- The operator steers a hanging slab lifter by this bar, with one hand outside each of two arms.
- Datum: the bar's middle. The arms meet it at right angles, 170 mm to each side, in stainless sockets with a 27.2 mm bore that slip over the bar and are 66 mm long.
- A rubber grip for 27 mm tube, 120 mm long with a 5 mm closed end, pushes on at each end, outside the socket.
- An 8 mm push rod slides through the bar on each arm's axis. It is guided elsewhere and must not rub here.
- A stainless holder for the crane's pendant is fixed to the bar between the arms.
- Each hand brings 100 N in any direction, taken at 270 mm from the middle.
- Used all day with wet, dusty gloves.
- 300 a year.

- Grips and sockets ask for a plain round bar of about 27 mm. Standard 26.9 x 2 mm tube in 304 fits both, welds to the stainless sockets and holder, and has no coating for gloves to wear off. It is sawn and drilled.
- Length: each socket ends at 170 + 33 = 203 mm. 7 mm of gap and the grip's 115 mm of bore bring the end to 325 mm, so the bar is 650 mm long.
- The push rods pass through 9 mm holes, which leave 0.5 mm all round.
- The holes weaken the bar most when it is pushed or pulled along the arms. There, 100 N x 100 mm over about 530 mm3 is 19 MPa, even without the help of the socket around it. A thicker wall would only add weight.

The part in build123d (millimetres):

```python
"""Handlebar. Origin: the middle; y runs along the arms."""

from build123d import *

ARM_X = 170
PIPE_D, PIPE_WALL = 26.9, 2
HANDLEBAR_X = 325
TEE_D = 33.7
BAR_PUSH_HOLE = 9
Y = Vector(0, 1, 0)
UP = (Align.CENTER, Align.CENTER, Align.MIN)
SIDES = (-1, 1)


def on(at, way, x=None):
    """A place whose z axis points along way."""
    return Plane(Vector(at), x_dir=x, z_dir=way).location


def drill(at, way, d, deep, point=False):
    """A hole in the piece being built; a blind one ends in the drill's point."""
    with Locations(on(at, way)):
        Cylinder(d / 2, deep, align=UP, mode=Mode.SUBTRACT)
        if point:
            with Locations((0, 0, deep)):
                Cone(d / 2, 0, 0.3 * d, align=UP, mode=Mode.SUBTRACT)


def ring_section(d, bore, plane=Plane.XY):
    with BuildSketch(plane) as outline:
        Circle(d / 2)
        Circle(bore / 2, mode=Mode.SUBTRACT)
    return outline.sketch


with BuildPart() as bar:
    extrude(ring_section(PIPE_D, PIPE_D - 2 * PIPE_WALL), HANDLEBAR_X, both=True)
    for s in SIDES:
        drill((0, -TEE_D, s * ARM_X), Y, BAR_PUSH_HOLE, 2 * TEE_D)

result = bar.part
```
